When a robot's elbow is set up, a fitter first brings it roughly to zero by holding a gauge between the elbow housing and a fixed reference on the upper arm. This part is that reference.

- It sits inside the arm's fork on a machined seat, 79 × 29 mm, whose centre is 97 mm from the elbow axis. The long side is square to the line to that axis.
- The casting under the seat can be tapped 10 mm deep at points 26 mm either side of the centre.
- A fixed round boss, 80.5 mm in radius about the elbow axis, stands beside the seat.
- The elbow housing swings past about 30 mm above the seat, and nothing may touch it.
- Load: a hand-held gauge. The exact zero is measured later, at the tool.
- It must be replaceable if it gets damaged.
- Volume: 300 a year.

A straight edge is all the gauge needs, so this is a plain block, milled from 6061-T6 bar and painted.

It is 74 × 24 mm, which leaves 2.5 mm round it in the seat. The long edge pays off in angle: an error of 0.1 mm over the 66 mm between its rounded corners turns the reference by only 0.09°. The screws allow more: with 0.25 mm of play each way in both 5.5 mm holes, the bar can be fitted 0.5 mm askew over their 52 mm, or 0.55°. That still does for a rough zero, as the exact one is measured at the tool. The near edge lies 97 − 12 = 85 mm from the elbow axis, 4.5 mm clear of the boss.

At 12 mm high, the bar stands well up for the gauge and still leaves about 18 mm under the passing elbow housing.

Two M5 screws, 52 mm apart, stop it from turning. Their heads are sunk 6 mm, so the top stays clear. The 6 mm beneath them lets a 16 mm screw use the full 10 mm of thread. The corners are rounded to 4 mm.

The part in FreeCAD (millimetres):

```python
"""Gauge bar."""

import FreeCAD as App
import Part
from FreeCAD import Vector

CLEARANCE = {3: 3.4, 4: 4.5, 5: 5.5, 6: 6.6, 8: 9, 12: 13.5}
COUNTERBORE = {3: 6.2, 4: 8, 5: 9.5, 6: 11, 8: 15}

GAUGE_SIZE = (74, 24, 12)
GAUGE_HOLES = [(-26, 0), (26, 0)]
size, seat = 5, 6  # ISO 4762 screws; the heads look up and bear at `seat`

length, width, thickness = GAUGE_SIZE

# the elbow is set roughly to zero by a gauge between this bar and the elbow housing; the fine zero is measured at the tool
bar = Part.makeBox(length, width, thickness, Vector(-length / 2, -width / 2, 0))
corners = [e for e in bar.Edges if e.BoundBox.ZLength > thickness / 2]
bar = bar.makeFillet(4, corners)

cuts = []
for x, y in GAUGE_HOLES:
    cuts.append(Part.makeCylinder(COUNTERBORE[size] / 2, thickness - seat + 1, Vector(x, y, seat)))
    cuts.append(Part.makeCylinder(CLEARANCE[size] / 2, thickness + 1, Vector(x, y, -0.5)))

result = bar.cut(cuts).removeSplitter()
Part.show(result)
```
